Upper anchor for a spring strut. Each of the two rear casters of an indoor robot has such a strut, so we need two a year.

Measure from the outer face of the body's rear wall and from the strut's upper pin.
- The pin lies across the robot, 18 mm behind the wall. It is a 6 mm shoulder screw with a 25 mm shoulder, closed by a nut.
- The strut's eye is 12 mm wide and 14 mm across.
- A post inside the wall has two M5 threads on the strut's middle plane, 8 mm above and 8 mm below the pin. The screws have button heads 9.5 mm across.

At rest the spring pushes with 420 N, at full stroke with 630 N. The push is upward and toward the wall, 27 to 29° off the vertical, and the strut swings through that small angle.

At full stroke the 630 N splits into about 555 N up and 300 N toward the wall. With the pin 18 mm out, the upward part tries to peel the foot off at the bottom. About the top edge, the lower screw then pulls with roughly 240 N, which is little for an M5.

I mill the part from 6061 bar: a foot 28 mm high and 8 mm thick, and two ears that taper toward the pin. The shoulder screw sets the width at 25 mm. A 12.4 mm slot gives the eye 0.2 mm on each side and leaves ears of 6.3 mm. The pin presses on them with 630/(2 x 6.3 x 6) = 8 MPa, and bending at their root is under 4 MPa.

The slot stops at the foot, so the foot keeps its full 8 mm. Its floor is also where the two 9.5 mm screw heads sit, and they go in before the strut. The slot costs a third set-up, which is fine for two pieces.

CAD program (FreeCAD, mm):

```python
"""Strut clevis.

z is up and y points away from the wall, whose outer face lies at y = 187. The pin runs along x at y = 205, z = 218; x = 0 is the strut's middle plane.
"""

import FreeCAD as App
import Part
from FreeCAD import Vector

LEFT = Vector(1, 0, 0)
FRONT = Vector(0, -1, 0)
CLEAR = {2: 2.4, 3: 3.4, 4: 4.5, 5: 5.5, 6: 6.6, 8: 9.0}
rear_y = 187
clevis_screw_zs = (210, 226)
strut_head = (205, 218)
slot_w = 12.4
caster_plate_t = 8
clevis_w = 25
pivot_d = 6                                      # ISO 7379 shoulder screws

caster_face = rear_y + caster_plate_t

y, z = strut_head
points = [(rear_y, z - 14), (caster_face, z - 14), (y + 8, z - 6), (y + 8, z + 6), (caster_face, z + 14), (rear_y, z + 14)]
profile = Part.makePolygon([Vector(-clevis_w / 2, a, b) for a, b in points + points[:1]])
clevis = Part.Face(profile).extrude(Vector(clevis_w, 0, 0))

# the two long edges at the free end
end_edges = [e for e in clevis.Edges
             if abs(e.CenterOfMass.x) < 0.01 and e.CenterOfMass.y > y + 7.9]
clevis = clevis.makeFillet(7, end_edges)

slot = Part.makeBox(slot_w, y + 10 - caster_face, 30, Vector(-slot_w / 2, caster_face, z - 15))
clevis = clevis.cut(slot)

clevis = clevis.cut(Part.makeCylinder(pivot_d / 2, clevis_w, Vector(clevis_w / 2, y, z), -LEFT))
for screw_z in clevis_screw_zs:
    clevis = clevis.cut(Part.makeCylinder(CLEAR[5] / 2, caster_plate_t, Vector(0, rear_y, screw_z), -FRONT))

result = clevis
Part.show(result)
```
